- Holds the upper end of a rear damper away from an orchard robot's side plate. 50 a year.
- Datum: the plate's outer face, measured outward.
- The plate is 3 mm steel with a 6 mm doubler behind it; both have a 20.2 mm hole.
- The damper's eye is 22 mm across and turns a few degrees on its pin. Its space runs from 28.8 to 48.8 mm.
- The pin is a shoulder screw from outside: shoulder 12 mm across and 30 long, then 16 mm of M10 thread.
- At full bump the damper pushes across the pin with 1.37 kN, centred at 38.8 mm.
- The underside of a frame tube lies 32.7 mm above the pin's axis.
- Wet, with grit.

A pin held at one end puts a moment into thin plate: 1.37 kN × 38.8 mm = 53 N m. I take it on a turned S235 boss whose 20 mm spigot goes 12 mm in, through plate and doubler, and stands 3 mm proud for a weld on the inside. At the plate's face the spigot, less its 10 mm thread, has 736 mm³, which gives 72 MPa.

Outside, the collar is 26 mm across and 28.8 long. It brings the damper to its place and gives the 22 mm eye a full face to run against.

The main choice is at the outer end. A 12.05 mm counterbore, 10 mm deep, takes in the last third of the screw's shoulder. The eye's load then bends the 12 mm shoulder with 81 MPa. If the shoulder ended at the collar's face, the M10 thread's root would see about 257 MPa. The M10 thread behind only holds the screw in.

CAD program (build123d, mm):

```python
"""Damper boss. The screw's shoulder is sunk in it, so that the thread takes no bending."""

import math
from build123d import *

REAR_HALF = 178
PIN_D = 12
BUSH_FLANGE = 1
END_PLAY = 0.2
PIN_PLAY = 0.05
SWING_Y = 183
SWING_T = 22.6
HANGING = (Align.CENTER, Align.CENTER, Align.MAX)
CUT = Mode.SUBTRACT


def outline(points, plane=Plane.XY):
    """A sketch of a polygon; a third number rounds that corner."""
    if sum(a[0] * b[1] - b[0] * a[1] for a, b in zip(points, [*points[1:], points[0]])) < 0:
        points = points[::-1]
    with BuildSketch(plane) as sketch:
        Polygon(*(p[:2] for p in points), align=None)
        for x, y, radius in (p for p in points if len(p) > 2):
            fillet(sketch.vertices().sort_by_distance((x, y, 0))[0], radius)
    return sketch.sketch


def half_section(points):
    """A sketch of (radius, z) corners to revolve about z; a third number chamfers that corner."""
    corners = []
    for k, (r, z, *size) in enumerate(points):
        if not size:
            corners.append((r, z))
            continue
        for other in (points[k - 1], points[(k + 1) % len(points)]):
            share = size[0] / math.dist((r, z), other[:2])
            corners.append((r + (other[0] - r) * share, z + (other[1] - z) * share))
    return outline(corners, Plane.XZ)


def drill(d, depth, places):
    """Holes that run down from each place."""
    with Locations(*places):
        Cylinder(d / 2, depth, align=HANGING, mode=CUT)


SWING_OUT = SWING_Y + END_PLAY + BUSH_FLANGE + SWING_T
BOSS_SPIGOT = 20
BOSS_INSIDE = 12
BOSS_SINK = 10


def make_boss(d, length, bore):
    """Welded into a side plate, whose outer face is z = 0."""
    with BuildPart() as boss:
        revolve(half_section([(bore / 2, -BOSS_INSIDE), (BOSS_SPIGOT / 2, -BOSS_INSIDE, 0.5), (BOSS_SPIGOT / 2, 0), (d / 2, 0), (d / 2, length, 0.5), (bore / 2, length)]), Axis.Z)
    return boss.part


length = SWING_OUT - REAR_HALF
with BuildPart() as boss:
    add(make_boss(26, length, 10))
    drill(PIN_D + PIN_PLAY, BOSS_SINK, [Pos(0, 0, length)])

result = boss.part
```
